A 14 mm drive shaft runs through a gearbox's hollow output shaft, and this part closes the far end of the stack so that one M8 bolt clamps everything on the shaft together. With the hollow shaft's end face as datum (25 mm outside, 14 mm bore, with a keyway 5 mm wide that runs out through the face and reaches 9.3 mm from the axis), the solid shaft stands 17.85 mm out of it and has an M8 thread 16 mm deep in its end; fixed screw heads on the gearbox, on a ring 56 to 72 mm across, come within 0.5 mm of the datum. The part turns with the shafts at 30 rpm and carries up to 16 kN of bolt pull; 250 a year, for indoor use.

The bolt must press on the hollow shaft and never bottom on the solid one. So the bore is 19 mm deep, leaving 1.15 mm free beyond the shaft's end. It is 14.2 mm wide, an easy slide over the shaft.

The contact face is 24 mm across and stands 1.5 mm proud of the 34 mm body, so it touches only the hollow shaft. Its ring has 271 mm², of which the keyway takes 9; 16,000 / 262 = 61 MPa, low for this steel. The bolt's head bears on a face 11.63 mm across, which leaves 42.6 mm² around the 9 mm hole. There it is 16,000 / 42.6 = 376 MPa, about the yield point of drawn free-cutting bar, but below the 490 MPa or so that even plain mild steel bears under a bolt's head.

The part is 34 mm long overall, with a 9 mm hole through its end. A stock M8 x 30 bolt then enters the shaft by 13.85 mm, within the 16 mm thread. Every surface is round, so it is turned in two chuckings from free-cutting bar and zinc-plated.

The model, in CadQuery:

```python
"""Shaft collar."""

import cadquery as cq

GEARBOX_Y = -60
HOLLOW_L = 63
SPROCKET_T = 5.3
SHAFT_L = 112
COLLAR_SEAT = SPROCKET_T / 2 - GEARBOX_Y + HOLLOW_L / 2
COLLAR_DEPTH = round(SHAFT_L - COLLAR_SEAT + 1)


def turned(section):
    return cq.Workplane("XZ").polyline(section).close().revolve(360, (0, 0), (0, 1))


collar = turned([(7.6, 0), (12, 0), (12, 1.5), (17, 1.5), (17, 24), (16, 25), (10, 25), (10, 33), (9, 34), (4.5, 34), (4.5, COLLAR_DEPTH), (7.1, COLLAR_DEPTH), (7.1, 0.5)])

result = collar
```
